Two freely draining hulls carry a 5 kg pool skimmer, each by a buoyant body; this is the left one. Left and right are as seen from ahead, facing the bow. x runs left from the centre line, y aft from amidships, z up from the feet (mm).

- Displace about 2 L below z 87, and keep 0.8 L above it for a 1 kg load. Stay buoyant if pierced.
- Room at z 62: x 134.5 to 232 at y -190, to 225 at y 170; y -194 to 228; outer stern corner cut through (222, 200) and (193, 226), inner bow corner through (135, -178) and (142, -194).
- Room at z 122: out to x 219 at y -190, 199 at y -50, 195 at y 170.
- Bear on the hull's floor, z 5.5, and the shell's ledge, z 154.5.
- Clear cables along x 162, z 131 to 141.
- Clear upright posts, 13 across, at (190, -187), (152, -108), (184, -30), (152, 40), (173, 128), (152, 145).
- 20,000 a year.

The lift has to survive a hole, so the body is solid closed-cell polyurethane foam of 150 g a litre, foamed in a shut mould. At that density its 3 L weigh about 0.45 kg.

It fills the hull's plan from z 28 to 122, but for the underside of its bow, which slopes back by 45 mm from z 62 to z 28 and sets the trim. So bow and stern both have buoyancy in reserve. About 2 L lie below z 87 and 1 L above. The sides follow the hull, widest at z 62 and narrower above and below, and the mould parts there.

Five of the posts pass through 14 mm holes that widen by 1° both ways from the parting. The sixth stands so near the bow that its hole is an open slot.

Four pads, 14 mm across at their tips, rise to the ledge, and two feet, 28 mm across, reach the floor. They hold the foam in height without filling the space above it, and the pads stand on both sides of the cables at x 162.

The model, in FreeCAD:

```python
"""Left float. Here x runs right from the centre line, against the brief's, so the finished float lies at negative x."""

import math
import FreeCAD as App
import Part
from FreeCAD import Vector

WALL = 2.5
DRAFT = 1  # degrees on the holes and the slot for the posts
KEEL_Z = 3
SEAM_Z = 62
LEDGE_Z = 157  # top of the shells inside their rim
FLOOR_Z = KEEL_Z + WALL
FLOAT_Y, FLOAT_R = (-193, -50, 90, 170), 5
FLOAT_SECTIONS = [(28, 138, (227, 225, 222, 218), 3, 45), (SEAM_Z, 136, (230, 228, 226, 222), 0, 0), (90, 137, (227, 222, 218, 211), 5, 1), (122, 138, (217, 197, 195, 192), 12, 2)]
FLOAT_BOW, FLOAT_STERN = (-176, 9), [(0.98, 198), (0.65, 223), (0.1, 227), (0, 219)]  # its inner corner's y and cut; share of the width, and y
FLOAT_PADS, FLOAT_FEET, FLOAT_PAD_D = [(149, -58), (181, -58), (149, 104), (173, 104)], [(180, -110), (180, 90)], 14
FLOAT_HOLE = 14
POSTS = [(190, -187), (152, -108), (184, -30), (152, 40), (173, 128), (152, 145)]


def lean(height, degrees=DRAFT):
    return abs(height) * math.tan(math.radians(degrees))


def pins(places, d, root, tip, draft):
    """Round bosses or holes along z: d across at the tip, and wider at the root by their draft."""
    direction = Vector(0, 0, math.copysign(1, tip - root))
    return [Part.makeCone(d / 2 + lean(tip - root, draft), d / 2, abs(tip - root), Vector(x, y, root), direction) for x, y in places]


def rib(x0, x1, y0, y1, root, tip, draft):
    """A rib or pad along z with these sizes at its tip."""
    def outline(z, more):
        left, right, front, back = x0 - more, x1 + more, y0 - more, y1 + more
        return Part.makePolygon([Vector(left, front, z), Vector(right, front, z), Vector(right, back, z), Vector(left, back, z), Vector(left, front, z)])
    return Part.makeLoft([outline(root, lean(tip - root, draft)), outline(tip, 0)], True, True)


def float_section(z, inner, outer, short, rake):
    (bow_y, cut), wide = FLOAT_BOW, outer[-1] - inner
    corners = [(inner, bow_y + rake), (inner + cut, FLOAT_Y[0] + rake), (outer[0], FLOAT_Y[0] + rake), *zip(outer[1:], FLOAT_Y[1:]),
               *((inner + share * (wide - short / 2), y - short) for share, y in FLOAT_STERN)]
    points = [Vector(x, y, z) for x, y in corners]

    # each corner as the points where its rounding starts, peaks and ends
    bends = []
    for before, corner, after in zip(points[-1:] + points[:-1], points, points[1:] + points[:1]):
        if FLOAT_Y[1] - 1 < corner.y < FLOAT_Y[-1] + 1:  # these stay sharp
            bends.append((corner, None, corner))
            continue
        back, ahead = (before - corner).normalize(), (after - corner).normalize()
        half = back.getAngle(ahead) / 2
        reach = FLOAT_R / math.tan(half)
        peak = corner + (back + ahead).normalize() * (FLOAT_R / math.sin(half) - FLOAT_R)
        bends.append((corner + back * reach, peak, corner + ahead * reach))

    edges = []
    for (start, peak, end), (following, _, _) in zip(bends, bends[1:] + bends[:1]):
        if peak is not None:
            edges.append(Part.Arc(start, peak, end).toShape())
        edges.append(Part.LineSegment(end, following).toShape())
    return Part.Wire(edges)


def plain_float():
    """Closed-cell foam, which can't flood. It fills the hull's plan, so that bow and stern both have buoyancy in reserve."""
    (low, *_), (top, *_), (x, y), r = FLOAT_SECTIONS[0], FLOAT_SECTIONS[-1], POSTS[0], FLOAT_HOLE / 2
    foam = Part.makeLoft([float_section(*section) for section in FLOAT_SECTIONS], True, True)
    foam = foam.fuse(pins(FLOAT_PADS, FLOAT_PAD_D, top - 1, LEDGE_Z - WALL, 2) + pins(FLOAT_FEET, 2 * FLOAT_PAD_D, low + 1, FLOOR_Z, 2))  # they bear on the shell's ledge and the hull's floor
    for face in (low - 1, top + 1):
        foam = foam.cut([*pins(POSTS[1:], FLOAT_HOLE, face, SEAM_Z, DRAFT), rib(x - r, x + r, y - 2 * r, y + r, face, SEAM_Z, DRAFT)])
    return foam


part = plain_float()

result = part.mirror(Vector(0, 0, 0), Vector(1, 0, 0))
Part.show(result)
```
